A finger turns this wheel to set the cutting depth of a hand plane. It travels along a fixed stud and carries a rocking fork with it.
- Stud: steel, M8 × 1 left-hand, 23 mm long, standing out of a flat face 17 mm across. Distances below run from that face.
- Fork: two ends 4.7 mm thick, 11.4 mm apart inside and 17.4 mm outside. Their middle is 10 mm from the face at the normal setting.
- Travel from there: 5.5 mm towards the face, where the wheel itself must form the stop, and 3.2 mm away. The thread should stay fully engaged throughout.
- Room round the stud: a radius of 8.5 mm up to 9 mm from the face, and 16.7 mm beyond that.
- Up to 0.8 Nm by finger, which puts 450 N on the fork. Fingers may be oily.
- Yearly need: 10,000.

Brass C360 runs well on a steel stud and cuts quickly, so the wheel is turned from bar and polished.

The rim is 31 mm across. When the wheel is wound in, the rim passes under its neighbours with 1.2 mm to spare, so it is nearly as large as the room allows. At 0.8 Nm the finger pushes with about 50 N. Two grooves divide the 8 mm rim into three knurled bands for grip.

The fork runs in a neck 11 mm across and 5 mm wide, with 0.3 mm of play, between 16 mm collars. The neck's wall of 1.5 mm sees only 450 N / 45 mm² = 10 MPa. The front collar, 2 mm thick, meets the face after 5.5 mm of travel and is the stop.

A dish 24 mm across and 3 mm deep in the back ends the thread at 14 mm. At the far end of travel it reaches 22.7 mm, still on the 23 mm stud.

CAD program (FreeCAD, mm):

```python
"""Depth wheel.

z = 0 is the front collar's face, 5.5 mm from the stud's face at the normal setting.
WHEEL_Y and NECK_Y are places along the plane at that setting; on their scale the stud's face is at 57.5.
"""

import FreeCAD as App
import Part
from FreeCAD import Vector

WHEEL_D = 31
WHEEL_Y = 72
WHEEL_T = 8
BANDS, BAND_GAP, BAND_DEPTH = (WHEEL_T / 3, 2 * WHEEL_T / 3), 0.8, 0.7  # grooves between the three knurled bands
COLLAR_D, NECK_D, NECK_Y, NECK_W, COLLAR_T, DISH_D, DISH_DEPTH = 16, 11, 67.5, 5, 2, 24, 3
STUD_D = 8
WHEEL_FRONT = NECK_Y - NECK_W / 2 - COLLAR_T


def wheel_profile():  # z runs back from the collar's face
    neck, disc, r = COLLAR_T + NECK_W, WHEEL_Y - WHEEL_FRONT, WHEEL_D / 2
    back = disc + WHEEL_T
    grooves = [(r - deep, disc + z + side * BAND_GAP / 2) for z in BANDS for deep, side in ((0, -1), (BAND_DEPTH, -1), (BAND_DEPTH, 1), (0, 1))]
    return [(STUD_D / 2, 0), (COLLAR_D / 2 - 0.2, 0), (COLLAR_D / 2, 0.2), (COLLAR_D / 2, COLLAR_T), (NECK_D / 2, COLLAR_T), (NECK_D / 2, neck), (COLLAR_D / 2, neck), (COLLAR_D / 2, disc), (r - 0.4, disc), (r, disc + 0.4), *grooves,
            (r, back - 0.4), (r - 0.4, back), (DISH_D / 2, back), (DISH_D / 2, back - DISH_DEPTH), (STUD_D / 2, back - DISH_DEPTH)]


corners = [Vector(x, 0, z) for x, z in wheel_profile()]
profile = Part.Face(Part.makePolygon(corners + corners[:1]))

result = profile.revolve(Vector(0, 0, 0), Vector(0, 0, 1), 360)
Part.show(result)
```
